A vacuum interrupter's moving stem slides 11 mm along its axis and must never twist, or its thin bellows tears. Design the piece that guides it. The stem is 28 in diameter with two flats 24 apart on its lower part. Heights count up from the resin ceiling round the stem. With the stem down, its flats end at 14. In that ceiling is a hexagonal socket 46.3 across flats and 10 deep, and at its top the interrupter's steel end cup with a 34 hole. Above the cup the bellows leaves a 36 bore, closed at 62 with the stem down. Two studs with M5 threads end flush with the ceiling, 34 either side of the axis, facing the stem's flats. Fitters tighten a rod into the stem with 40 N m, all of which this piece must take. It sits among live parts, so it must insulate and be self-extinguishing. Yearly need: 4,500.

Sliding, insulating and holding 40 N m in one piece suits a moulding in PBT with 30% glass, V0 grade. The torque enters through a flatted bore with 0.1 mm of play on the stem and leaves through a hexagon 46 across flats, keyed and glued in the resin socket. The two screws then only hold the guide up, through ears 3 mm thick.

A looser guide would come too late to save the bellows. With 0.3 mm of play the stem would turn 1.2 degrees before its flats met the bore: 0.15 mm, at 7.2 mm from the axis. The bellows has 16 folds of 0.1 mm 316L steel, 36 inside and 50 outside. Within that turn it would take the whole 40 N m, at about 200 MPa of shear, and it yields at about 100. The guide itself can turn too: in the usual 5.5 mm holes the screws would stop it after 0.4 degrees, while the bare hexagon bears only after 0.8.

So the play on the flats is 0.1 mm, and the bore's flats have no draft, or only their upper edge would bear; they are 12.7 mm high, and a polished core still draws. The screw holes are 6 mm, so that the guide can turn 0.8 degrees either way.

That leaves the stem 0.4 degrees of free turn, or 14 N m on the bellows, which fitting takes up. The hexagon goes into its socket with a thin coat of epoxy glue on its sides. Before the screws are tightened, the guide is turned anticlockwise, seen from below, until it just touches the stem's flats. The glue need only fill the gap; once it has set, the rod can be tightened, and the bellows feels no more than the guide's own give. That give is still to be measured on the first pole: at 40 N m the stem may turn 0.3 degrees at most, which puts 11 N m and 50 MPa on the bellows, half its yield. The other way the stem then has 0.8 degrees free, or 28 N m and 140 MPa on the bellows, so a tightened rod must never be unscrewed: it is changed with its pole.

Above the hexagon a round sleeve, 33.7 mm outside and 28.3 mm bore, passes through the end cup and reaches 34 mm above the ceiling. It gives the stem a long bearing inside the bellows. The hexagon stands 9.7 mm tall in its 10 mm socket, so the ears seat first.

A solid hexagon would sink and warp as it cools. Pockets from below leave walls and a top of about 3 mm, with ribs running out behind the corners of the stem's flats. The hexagon and the round sides of the flatted bore have 0.55 degrees of draft, and the tool parts at the ears' upper face.

The model, in CadQuery:

```python
"""Stem guide. Two screws hold its ears to the studs of the lower end cup. Its hexagon is keyed and glued in the pole's resin, and holds the stem's flats with 0.1 of play,
which is taken up in fitting: it takes the 40 N m that tighten the rod, and the bellows only feels the guide's own give."""

from math import acos, cos, radians, sin, sqrt, tan
import cadquery as cq

END_PLAY = 0.3
FLATS_PLAY = 0.1  # on the stem's flats
GUIDE_HOLE_D = 6  # for M5 screws, with room to turn the guide against the stem
ROOM_TOP = 316
GUIDE_FLATS, GUIDE_EAR_T, GUIDE_PLAY, GUIDE_DRAFT = 46, 3, 0.3, 0.55
GUIDE_SCREWS = [(-34, 0), (34, 0)]
CERAMIC_Z = 340
END_CUP_H = 14
END_CUP_HOLE = 34
BOTTLE_BOTTOM = CERAMIC_Z - END_CUP_H
GUIDE_SOCKET = BOTTLE_BOTTOM - ROOM_TOP
GUIDE_HEAD = GUIDE_SOCKET - END_PLAY
STEM_R = 14
STEM_FLATS = 24


def guide_section(flats):
    corner = 5
    r = flats / sqrt(3)
    points = [(r * cos(radians(a)), r * sin(radians(a))) for a in range(0, 361, 60)]
    return cq.Sketch().polygon(points).vertices().fillet(corner).reset()


def flatted_circle(workplane, radius, flats):
    """A circle with two flats, across x."""
    x = flats / 2
    y = sqrt(radius**2 - x**2)
    return (
        workplane.moveTo(x, -y)
        .lineTo(x, y)
        .threePointArc((0, radius), (-x, y))
        .lineTo(-x, -y)
        .threePointArc((0, -radius), (x, -y))
        .wire()
    )


top, sleeve, bore, flats, wall, (ear_root, ear_r) = 34, (END_CUP_HOLE - GUIDE_PLAY) / 2, STEM_R + GUIDE_PLAY / 2, STEM_FLATS + FLATS_PLAY, 3, (18, 7)
height = GUIDE_HEAD + GUIDE_EAR_T

# ears: round ends, and tangents to a circle about the stem
reach = GUIDE_SCREWS[1][0]
spread = acos((ear_root - ear_r) / reach)
root_x, root_y = ear_root * cos(spread), ear_root * sin(spread)
end_x, end_y = reach + ear_r * cos(spread), ear_r * sin(spread)
ears = (
    cq.Workplane("XY")
    .moveTo(-root_x, root_y)
    .lineTo(root_x, root_y)
    .lineTo(end_x, end_y)
    .threePointArc((reach + ear_r, 0), (end_x, -end_y))
    .lineTo(root_x, -root_y)
    .lineTo(-root_x, -root_y)
    .lineTo(-end_x, -end_y)
    .threePointArc((-reach - ear_r, 0), (-end_x, end_y))
    .close()
    .pushPoints(GUIDE_SCREWS)
    .circle(GUIDE_HOLE_D / 2)
    .extrude(-GUIDE_EAR_T)
)
plate = cq.Workplane("XY").placeSketch(guide_section(GUIDE_FLATS)).extrude(-GUIDE_EAR_T)
head = cq.Workplane("XY").placeSketch(guide_section(GUIDE_FLATS)).extrude(GUIDE_HEAD, taper=GUIDE_DRAFT)

# the stem's hole widens downwards, but its flats are upright and bear over their whole height
draft = height * tan(radians(GUIDE_DRAFT))
stem = flatted_circle(cq.Workplane("XY", origin=(0, 0, -GUIDE_EAR_T)), bore + draft, flats)
stem = flatted_circle(stem.workplane(offset=height), bore, flats).loft(combine=False)

hub = flatted_circle(cq.Workplane("XY"), bore + wall, flats + 2 * wall).val()
pocket_section = guide_section(GUIDE_FLATS - 2 * wall).face(hub, mode="s")
for angle in (0, 60, 120):  # ribs, behind the corners of the stem's flats
    pocket_section = pocket_section.rect(wall, GUIDE_FLATS, angle, mode="s")
pockets = (
    cq.Workplane("XY", origin=(0, 0, -GUIDE_EAR_T))
    .placeSketch(pocket_section)
    .extrude(height - wall, taper=2 * GUIDE_DRAFT)
)

collar = (
    cq.Workplane("XZ")
    .polyline([(bore, GUIDE_HEAD), (sleeve, GUIDE_HEAD), (sleeve - 0.4, top), (bore + 0.22, top)])
    .close()
    .revolve(360, (0, 0, 0), (0, 1, 0))
    .faces(">Z")
    .edges(cq.selectors.RadiusNthSelector(-1))
    .fillet(1)
)

result = plate.union(ears).union(head).cut(stem).cut(pockets).union(collar)
```
